A small three-way air valve sets the pressure in a robot's muscle. Its spool slides in this liner, inside an aluminium body. Distances count from the floor of the body's seat.

- Seat: 10 mm bore, 30 mm deep; the last 0.5 mm is only 9.8 mm wide.
- Supply and exhaust enter from the side through 4 mm drillings at 9 and 23 mm, and the outlet leaves through a 6 mm one at 16 mm.
- Spool: 6 mm nominal, hardened, without seals, ground to match its own liner. Its waist spans 12.7 to 23.3 mm at rest and moves 4 mm toward the floor.
- At both ends of the stroke, at least 15 mm² must be open. In the middle both supply and exhaust are shut.
- Dry air at 0.9 MPa. Air must not press the spool sideways or pass from port to port round the outside.
- Fourteen are needed a year.

A spool without seals needs a hard, true bore, so the sleeve is turned from 420 stainless steel, hardened, then ground inside and out.

Air from a single side hole would push the spool against the far wall. Each port therefore opens into a ring groove, 4 mm wide and 8 mm across its floor, and from there through four 3 mm windows spaced evenly round. At either end of the stroke the waist uncovers 1.8 mm of each window, about 18 mm² in all. Between 1.8 and 2.2 mm of travel it reaches neither supply nor exhaust.

The grooves leave 3 mm lands. At 9.96 mm outside, these have a thin gap to the seat for retaining compound, which also seals port from port. A 0.7 mm chamfer at the foot clears the narrow end of the seat.

The part in build123d (millimetres):

```python
"""Valve sleeve. The hardened liner in which the spool runs."""

from build123d import *

PORT_P = 15
PORT_A = 22
PORT_R = 29
BORE_D = 6
BORE_END = 36
SLEEVE_D = 9.96
SLEEVE_FROM = 6
SLEEVE_CHAMFER = 0.7
SLEEVE_GROOVE_W, SLEEVE_GROOVE_D, WINDOW_D = 4, 8, 3  # each port opens by a ring groove into four windows, so that the air does not press the spool sideways
SPOOL_CHAMFER = 0.3
UP = (Align.CENTER, Align.CENTER, Align.MIN)
ALONG_X, ALONG_Y = Rot(0, 90, 0), Rot(90, 0, 0)  # turn z to +x, and to -y
SLEEVE_L = BORE_END - SLEEVE_FROM
SLEEVE_PORTS = [x - SLEEVE_FROM for x in (PORT_P, PORT_A, PORT_R)]

with BuildPart() as liner:
    Cylinder(SLEEVE_D / 2, SLEEVE_L, align=UP)
    chamfer(liner.edges().sort_by(Axis.Z)[0], SLEEVE_CHAMFER)
    with Locations((0, 0, SLEEVE_L)):
        CounterSinkHole(BORE_D / 2, BORE_D / 2 + SPOOL_CHAMFER, SLEEVE_L, 90)
    for z in SLEEVE_PORTS:
        with BuildSketch(Plane.XY.offset(z)):
            Circle(SLEEVE_D)
            Circle(SLEEVE_GROOVE_D / 2, mode=Mode.SUBTRACT)
        extrude(amount=SLEEVE_GROOVE_W / 2, both=True, mode=Mode.SUBTRACT)
        with Locations(Pos(0, 0, z) * ALONG_X, Pos(0, 0, z) * ALONG_Y):
            Cylinder(WINDOW_D / 2, SLEEVE_D, mode=Mode.SUBTRACT)

result = liner.part
```
